Compressed air at 7 bar feeds an ejector cartridge inside a bored block. This part closes the bore's outer end, and a fitter removes it to change the cartridge.

Measured inward from the block's end face:

- M18 x 1 thread for 8 mm, its core hole of 17 mm ending at 9.7 mm.
- Then a smooth bore of 16 mm, with a cone at its mouth that narrows from 16.8 mm over the first 1.1 mm and leads the seal in.
- The air port into that bore begins at 17 mm and must stay open.
- The cartridge's end lies at 15.8 mm. It may move by no more than 0.5 mm, but must not be clamped.
- The seal is an O-ring of 13.5 x 1.5 mm, which must not be cut by the thread.
- Turned by an 8 mm hexagon key from outside.
- 5 to 40 °C; 1,000 a year.

Seven bar on a 16 mm bore pushes with 0.7 x 201 = 141 N, which a few turns of M18 x 1 carry easily. 6061 turned from bar is enough, with the hexagon broached.

I put the seal on the nose, beyond the thread. The nose is 15.9 mm across and ends 15.5 mm in, which leaves the cartridge 0.3 mm of play and the air port clear. The ring sits 3 mm from its tip in a groove of 13.6 mm diameter, so the 1.5 mm cord has 1.2 mm of room and is squeezed by a fifth. On the groove the ring measures about 16.6 mm outside, so it passes the 17 mm thread core without being cut.

A head of 20 x 2.5 mm stops on the block's face, so the depth doesn't depend on the fitter. The hexagon is 6 mm deep and ends well short of the ring groove.

The part in OpenSCAD (millimetres):

```openscad
// Ejector cap.

$fn = 96;

GLAND = 1.2; // radial room of an O-ring in a bore
LEAD_IN = 0.4;
PLAY = 0.1; // off the diameter of a plug that slides into a reamed bore
BORE_D = 16;
CAP_THREAD = 18;
CAP_THREAD_L = 6.5;
CAP_L = 15.5;
CAP_HEAD_D = 20;
CAP_HEAD_T = 2.5;
CAP_KEY = 8;
CAP_SEAL = 3;

eps = 0.01;

// Head on z = 0, nose toward -z.
module ejector_cap() {
    nose = (BORE_D - PLAY) / 2;
    thread = CAP_THREAD / 2;
    root = BORE_D / 2 - GLAND;
    c = LEAD_IN;
    seal = CAP_SEAL - CAP_L;
    key_depth = CAP_KEY - 2;
    hole_depth = CAP_KEY + 1;

    difference() {
        rotate_extrude()
            polygon([
                [0, -CAP_L], [nose - c, -CAP_L], [nose, c - CAP_L],
                [nose, seal - 1], [root, seal - 1], [root, seal + 1], [nose, seal + 1],
                [nose, -CAP_THREAD_L], [thread - 0.7, -CAP_THREAD_L], [thread, 0.7 - CAP_THREAD_L],
                [thread, -2], [nose, -2], [nose, 0],
                [CAP_HEAD_D / 2, 0], [CAP_HEAD_D / 2, CAP_HEAD_T - c],
                [CAP_HEAD_D / 2 - c, CAP_HEAD_T], [0, CAP_HEAD_T]
            ]);

        translate([0, 0, CAP_HEAD_T - hole_depth])
            cylinder(r = CAP_KEY / 2 + 0.05, h = hole_depth + eps);

        translate([0, 0, CAP_HEAD_T - key_depth])
            cylinder(r = CAP_KEY / 2 / cos(30), h = key_depth + eps, $fn = 6);
    }
}

ejector_cap();
```
